- Job: carry the lower run of a cable chain, and the fixed lines that feed it, along the inside of a 6 m robot track.
- Rests on six cross ribs, 6 mm thick and 1,065 mm apart, centred on the track's length, and is welded to each. The end plates are 5,984 mm apart.
- Chain: 131 mm wide, 50 mm high, rolling along the tray's centreline. It must not wander sideways.
- Chain anchor: two M6 screws, 20 mm from mid-length towards the cable inlet and 45 mm either side of the centreline.
- Room: the ribs' cut-outs leave 78 mm on the nearer side of the centreline.
- Load: at most 5 kg/m of chain and lines.
- Indoors, some dust. 120 a year.
- The shop's press brake takes about a metre.

The tray has to bridge 1,065 mm between ribs and guide the chain, and one channel does both. It is S235 sheet, 2 mm thick, 140 mm wide outside with 40 mm walls. The 136 mm inside leaves the chain 2.5 mm each side.

The walls also give the stiffness. Under 5 kg/m the channel sags less than 0.1 mm between ribs, where a flat 2 mm strip would sag some 10 mm.

At 5,984 mm it is far too long for the brake, so it is roll-formed in one piece, with no joints for the chain to catch on. Two 6.6 mm holes take the anchor's screws. The outside width leaves 8 mm to the ribs' cut-outs.

The model, in build123d:

```python
"""Chain tray."""

import math
from typing import NamedTuple
from build123d import *

UP = (0, 0, 1)
HANGING = (Align.CENTER, Align.CENTER, Align.MAX)
PITCH = {4: 0.7, 5: 0.8, 6: 1, 8: 1.25, 10: 1.5, 12: 1.75, 14: 1.5, 16: 2, 20: 2.5, 25: 1.5, 36: 1.5}
TAP_DRILL = {4: 3.3, 5: 4.2, 6: 5, 8: 6.8, 10: 8.5, 12: 10.2, 14: 12.5, 16: 14, 20: 17.5, 25: 23.5, 36: 34.5}
DRILL_POINT = 0.5 / math.tan(math.radians(59))  # length of a drill's point, in diameters
RUN_OUT = 2  # pitches drilled below a blind thread
LEAD_IN = 0.5  # chamfer on seats and spigots


class Holes(NamedTuple):
    """Like holes: "plain", "tapped" or "reamed", with their mouths at points on a face that looks toward out; sink is a counterbore (d, depth)."""
    kind: str
    d: float
    out: tuple
    points: list
    depth: float
    blind: bool = False
    sink: tuple = (0, 0)

    @property
    def drill_d(self):
        return {"plain": self.d, "reamed": self.d - 0.2, "tapped": TAP_DRILL.get(self.d)}[self.kind]

    @property
    def run_out(self):
        return RUN_OUT * PITCH[self.d] if self.kind == "tapped" else LEAD_IN


def grid(xs, ys, zs):
    return [(x, y, z) for x in xs for y in ys for z in zs]


def pair(half, middle=0):
    return (middle - half, middle + half)


def facing(at, out, x_dir=None):
    return Location(Plane(at, x_dir=x_dir, z_dir=out))


LENGTH, END_T = 6000, 8
BEAM_L = LENGTH - 2 * END_T
SHEET_R = 2
BRACKET_T = 4
CHAIN_H = 50
CHAIN_END_L = 80
TRAY_W, TRAY_H, TRAY_T = 140, 40, 2
CHAIN_FIXED_X = 0
CHAIN_END_HOLES = Holes("plain", 6.6, UP, grid([-CHAIN_END_L / 4], pair(45), [BRACKET_T - CHAIN_H / 2]), BRACKET_T)
TRAY_HOLES = Holes("plain", 6.6, UP, [(CHAIN_FIXED_X + x, y, TRAY_T) for x, y, _ in CHAIN_END_HOLES.points], TRAY_T)


def drill(*groups):
    """Cuts groups of holes in the part that is being built."""
    for holes in groups:
        with Locations(*[facing(point, holes.out) for point in holes.points]):
            if holes.sink[0]:
                Cylinder(holes.sink[0] / 2, holes.sink[1], align=HANGING, mode=Mode.SUBTRACT)
            Cylinder(holes.d / 2, holes.depth, align=HANGING, mode=Mode.SUBTRACT)
            if holes.blind:
                d, floor = holes.drill_d, holes.depth + holes.run_out
                add(turned([(0, 0), (d / 2, 0), (d / 2, -floor), (0, -floor - DRILL_POINT * d)]), mode=Mode.SUBTRACT)


def outline(points, plane=Plane.XY):
    """A sketch through corners (u, v) or (u, v, radius)."""
    turn = sum(a[0] * b[1] - b[0] * a[1] for a, b in zip(points, [*points[1:], points[0]]))
    with BuildSketch(plane) as sketch:
        Polygon(*[p[:2] for p in points[::1 if turn > 0 else -1]], align=None)
        for u, v, radius in (p for p in points if len(p) == 3):
            fillet(sketch.vertices().sort_by_distance((u, v, 0))[0], radius)
    return sketch.sketch


def turned(points):
    """A solid of revolution about z through corners (r, z) or (r, z, radius)."""
    with BuildPart() as part:
        revolve(outline(points, Plane.XZ).faces(), Axis.Z)
    return part.part


def symmetric(half):
    return [*half, *[(-p[0], *p[1:]) for p in reversed(half)]]


def folded(points, t, r, plane):
    """The section of a bent sheet: points lie on one face, the metal lies to their left, r is the inside radius."""
    corners = [Vector(p) for p in points]
    normals = [Vector(a.Y - b.Y, b.X - a.X).normalized() for a, b in zip(corners, corners[1:])]
    near, far = [], []
    for corner, m, n in zip(corners, [normals[0], *normals], [*normals, normals[-1]]):
        other, turn = corner + (m + n) * (t / (1 + m.dot(n))), round(m.cross(n).Z, 6)
        near.append((corner.X, corner.Y, r + t * (turn > 0))[:3 if turn else 2])
        far.append((other.X, other.Y, r + t * (turn < 0))[:3 if turn else 2])
    return outline(near + far[::-1], plane)


def channel(width, leg, t, r, *holes):
    """Roll-formed, being longer than the brake"""
    with BuildPart() as part:
        extrude(folded(symmetric([(-width / 2, leg), (-width / 2, 0)]), t, r, Plane.YZ), BEAM_L / 2, both=True)
        drill(*holes)
    return part.part


result = channel(TRAY_W, TRAY_H, TRAY_T, SHEET_R, TRAY_HOLES)
```
